- Keeps the welding current of a rotating fixture out of the drive that turns it.
- Lies between a flat steel faceplate, 298 mm across (its bore and recesses take 1,900 mm² of the contact), and the fixture's steel end plate. The end plate is the lower part of a disc of 118 mm radius, cut off level 20 mm below the axis.
- Four M12 screws pass through on a 200 mm circle, 22.5° and 67.5° below the horizontal on each side. Each clamps with about 50 kN and has its own insulating bush in the end plate.
- Two 10 mm ceramic dowels pass through, 66 mm either side of the axis and 85 mm below it. They locate the fixture.
- Up to 5 mm of thickness is free; a shim at the fixture's other end makes up the length.
- Peak torque 1,200 N m. Metal dust and spatter nearby.
- Yearly need: 120.

The part must insulate while 200 kN squeezes it, and it mustn't creep, or the screws would slacken. That rules out soft plastics. I use phenolic laminate sheet, 3 mm thick, routed to shape and drilled.

It stands out 10 mm past the end plate all round, to 128 mm radius and cut off 10 mm below the axis. With the end plate's own outline it would part the two steel faces at the edge by only 3 mm: metal dust and spatter can bridge that and let the welding current into the drive. Standing out makes the way over its surface 13 mm. About 14,500 mm² of it is squeezed between end plate and faceplate, so the pressure is 200,000 / 14,500 = 14 MPa, which is light for this laminate. Friction carries the torque: 1,200 N m at 100 mm radius is 12 kN, and 200 kN x 0.15 gives 30.

The screw holes are 13.5 mm and the dowel holes 11 mm. The ceramic pins therefore bear on the steel plates alone, and the sheet's edges carry no load. It stays bare, as it needs no finish.

CAD program (OpenSCAD, mm):

```openscad
// Frame insulator.

$fn = 96;

// Clearance holes, ISO 273
CLEAR_10 = 11;
CLEAR_12 = 13.5;

// Spots evenly spaced on a bolt circle.
function circle_of(count, d, start = 0) =
    [for (k = [0 : count - 1]) polar(d / 2, start + 360 * k / count)];

function polar(r, angle) = [r * cos(angle), r * sin(angle)];

FACEPLATE_HOLES = circle_of(8, 200, 22.5);
FACEPLATE_DOWELS = [[-66, -85], [66, -85]];
END_PLATE_R = 118;
END_PLATE_TOP = -20;
STAND_OUT = 10;  // of the sheet past the end plate all round, so that dust and spatter don't bridge the two steels
SHIM = 3;        // this sheet is nominally as thick as the shim at the fixture's other end
FRAME_SCREWS = [for (p = FACEPLATE_HOLES) if (p[1] < 0) p];
eps = 1;

module rounds(spots, d) {
    for (p = spots)
        translate(p) circle(d = d);
}

module frame_end(thick, screw_hole, dowel_hole) {
    radius = END_PLATE_R + STAND_OUT;
    top = END_PLATE_TOP + STAND_OUT;

    linear_extrude(thick)
        difference() {
            circle(radius, $fn = 360);
            translate([-radius - eps, top])
                square([2 * (radius + eps), radius - top + eps]);
            rounds(FRAME_SCREWS, screw_hole);
            rounds(FACEPLATE_DOWELS, dowel_hole);
        }
}

frame_end(SHIM, CLEAR_12, CLEAR_10);
```
